The lower roll of a beading machine hangs on a long steel tube, the horn, which is held in a welded head. The roll force bends the horn down in front and levers its tail up. This part holds the tail down.

- The horn is 120 mm across and lies between two side walls that are 120 mm apart.
- The part sits over the horn's last few millimetres and may not stand out behind its end, where a cover lies flat.
- The roll force is 15 kN. It acts 561 mm in front of the horn's front support, which is 225 mm in front of this part.
- Above, a rocking arm comes down to 71 mm over the horn's axis.
- The head is welded and stress-relieved as a whole.
- Number needed: 60 a year.

By the lever, the tail lifts with 15 x 561 / 225 = 37 kN. The side walls are the nearest stiff pieces, so the part spans the 120 mm between them and passes the force into both.

It is a piece of 15 mm S355 plate, laser cut with a round underside of 120 mm that lies on the horn. The force is spread over the arc instead of one line, and the horn can be welded to it along the same curve.

The plate reaches from 30 to 68 mm above the horn's axis. The top is set by the rocking arm, which stays about 3 mm clear. Over the horn's crown that leaves only 8 mm of steel, but the ends keep their full 38 mm, where the force goes into the walls: 18.7 kN on 38 x 15 mm is 33 MPa in shear.

It has no machined face, as it is welded on all its working sides.

The part in CadQuery (millimetres):

```python
"""Horn bridge. Welded between the side plates over the horn's tail, which the roll force levers up against it."""

import cadquery as cq

HEAD_W = 150
SIDE_T = 15
HEAD_GAP = HEAD_W - 2 * SIDE_T
HORN_D = HEAD_GAP
SADDLE_DROP = 30
BRIDGE_H = 68  # over the horn's axis

horn = cq.Workplane("XY").circle(HORN_D / 2).extrude(SIDE_T)

result = (
    cq.Workplane("XY", origin=(0, SADDLE_DROP, 0))
    .box(HEAD_GAP, BRIDGE_H - SADDLE_DROP, SIDE_T, centered=(True, False, False))
    .cut(horn)
)
```
